Return damping on this shock is trimmed by a small valve inside the hollow piston rod. You are designing its moving half. Datum is the mouth of a brass jet, bore 2.3 mm with a 0.2 mm chamfer at 45 degrees; distances run away from the jet.

Cross holes carry oil out at 20 mm. From 23 to 35 mm the rod's bore is 5 mm and must be sealed, with a 3.2×1 O-ring; nearer the jet it is 6.25. A 3.5 mm push rod presses on your part from behind, and its end stands at 30 mm when the valve is shut and 33 mm when open. A return spring, 4.5 mm outside with 0.5 mm wire, works between your part and the jet's face.

Flow area should go from shut to 3 to 5 mm², evenly. Shutting must give a firm stop that never sticks. Oil at up to 100 bar; 10,000 a year.

The metering part is a cone with a 15 degree half angle, from 2.25 mm down to 0.8 mm. Over the 3 mm stroke it just leaves the jet: about 2.5 mm² is open half way and about 4 mm² at the end.

A cone this slim would wedge if it were also the stop. So a 45 degree shoulder behind it lands on the jet's chamfer and shuts the valve.

The 4.95 mm head slides in the 5 mm bore. It is 9 mm long, with a 3.4 mm groove for the O-ring placed so that the ring stays in the 5 mm bore over the whole stroke. The stem is 3.2 mm, inside the return spring, whose end rests on the head. Overall length is 33 mm: 30 behind the jet's mouth and 3 inside it.

I choose 303 stainless steel, turned on an automatic lathe with short overhang, since the stem is slender.

The part in CadQuery (millimetres):

```python
"""Needle, from its push rod end at z = 0 up to its tip; with the valve shut, the jet's mouth is at z = 30.07."""

import math
import cadquery as cq

BREAK = 0.3
NEEDLE_BORE = 5
NEEDLE_D, NEEDLE_HEAD, NEEDLE_STEM_D, NEEDLE_L = 4.95, 9, 3.2, 33
TAPER_D = 2.25  # the taper meters; the 45 degree shoulder behind it seats, and can't wedge
NEEDLE_TIP_D, NEEDLE_ANGLE, NEEDLE_GROOVE_D, NEEDLE_GROOVE_AT, NEEDLE_GROOVE_W = 0.8, 15, 3.4, 4, 1.4


def tan(degrees):
    return math.tan(math.radians(degrees))


CONE_L = (TAPER_D - NEEDLE_TIP_D) / 2 / tan(NEEDLE_ANGLE)


def section(*corners):
    """A half section to revolve about z, from its corners (diameter, height)."""
    return cq.Workplane("XZ").polyline([(d / 2, z) for d, z in corners]).close()


cone = NEEDLE_L - CONE_L
stem = section(
    (0, 0),
    (NEEDLE_STEM_D, 0),
    (NEEDLE_STEM_D, cone - (NEEDLE_STEM_D - TAPER_D) / 2),
    (TAPER_D, cone),
    (NEEDLE_TIP_D, NEEDLE_L),
    (0, NEEDLE_L),
).revolve(360, (0, 0, 0), (0, 1, 0))

groove = (
    cq.Workplane("XY", origin=(0, 0, NEEDLE_GROOVE_AT))
    .circle(NEEDLE_BORE / 2)
    .circle(NEEDLE_GROOVE_D / 2)
    .extrude(NEEDLE_GROOVE_W)
)

needle = (
    cq.Workplane("XY")
    .circle(NEEDLE_D / 2)
    .extrude(NEEDLE_HEAD)
    .edges("%CIRCLE")
    .chamfer(BREAK)
    .cut(groove)
    .union(stem)
)

result = needle
```
